Beside a panel gripper's frame hangs a stapler, under a small roof between two upright cheeks. The inner cheek lies on the frame; the outer one stands free, and would sag and shake. Design the front support between them.

- Datum: the roof's underside, at the inner cheek.
- The cheeks are 254 mm apart and are 3 mm aluminium sheet, as is the roof.
- At this place the cheeks reach 218 mm down.
- Load: 150 N at the outer cheek, up or down, as this support's share of the stapler's weight and push.
- The lower room beside the outer cheek should stay open, for a view of the stapler.
- Light weight is wanted.
- One per gripper, 30 grippers a year.

The stapler's load has to travel 254 mm sideways to the frame, so this is a small cantilever. A sheet on edge is stiff in that direction and weighs little.

It is 217 mm deep at the inner cheek, almost the cheek's full height, and only 52 mm at the outer one. The lower edge slopes between them, which keeps the lower room beside the outer cheek open. A foot 28 mm wide ends it at the inner cheek.

Stress is no issue: 150 N x 254 mm, carried by two rims about 190 mm apart, puts some 200 N into each, or under 3 MPa in 28 x 3 mm. So the middle can go. A triangular window with 10 mm corners leaves a rim along the edges, 28 mm wide at the top and at the inner cheek.

The 3 mm 5052-H32 matches the cheeks, so the thin edges can be welded without burning one side. The piece is laser-cut flat.

The part in CadQuery (millimetres):

```python
"""Inner web. Z points up; the roof's underside at the inner cheek is at y = -253, z = -163, and the outer cheek lies toward -Y."""

import cadquery as cq

FRAME_WIDTH = 500
BAR_PITCH = 330
BAR = (2560, 130, 50)
GUARD_SHEET, INNER_GUARD_WIDTH, STAPLERS = 3, 260, ((-945, -450, -160), (-2320, -BAR_PITCH, -370))
ROOF_Y = ((GUARD_SHEET - FRAME_WIDTH / 2 - INNER_GUARD_WIDTH, -FRAME_WIDTH / 2 - GUARD_SHEET), (-BAR_PITCH - BAR[1] / 2, -BAR_PITCH + BAR[1] / 2))
INNER_WEB_TIP = -215
INNER_WEB_FOOT = -380
WEB_RIM = 28


def stapler_gusset(outer, inner, top, foot):
    """Takes the outer cheek's load to the inner cheek."""
    window = (
        cq.Workplane("YZ")
        .polyline([(outer + 2 * WEB_RIM, top - WEB_RIM), (inner - WEB_RIM, top - WEB_RIM), (inner - WEB_RIM, foot + 2 * WEB_RIM)])
        .close()
        .extrude(GUARD_SHEET)
        .edges("|X")
        .fillet(10)
    )
    return (
        cq.Workplane("YZ")
        .polyline([(outer, top), (inner, top), (inner, foot), (inner - WEB_RIM, foot), (outer, INNER_WEB_TIP)])
        .close()
        .extrude(GUARD_SHEET)
        .cut(window)
    )


result = stapler_gusset(*ROOF_Y[0], STAPLERS[0][2] - GUARD_SHEET, INNER_WEB_FOOT)
```
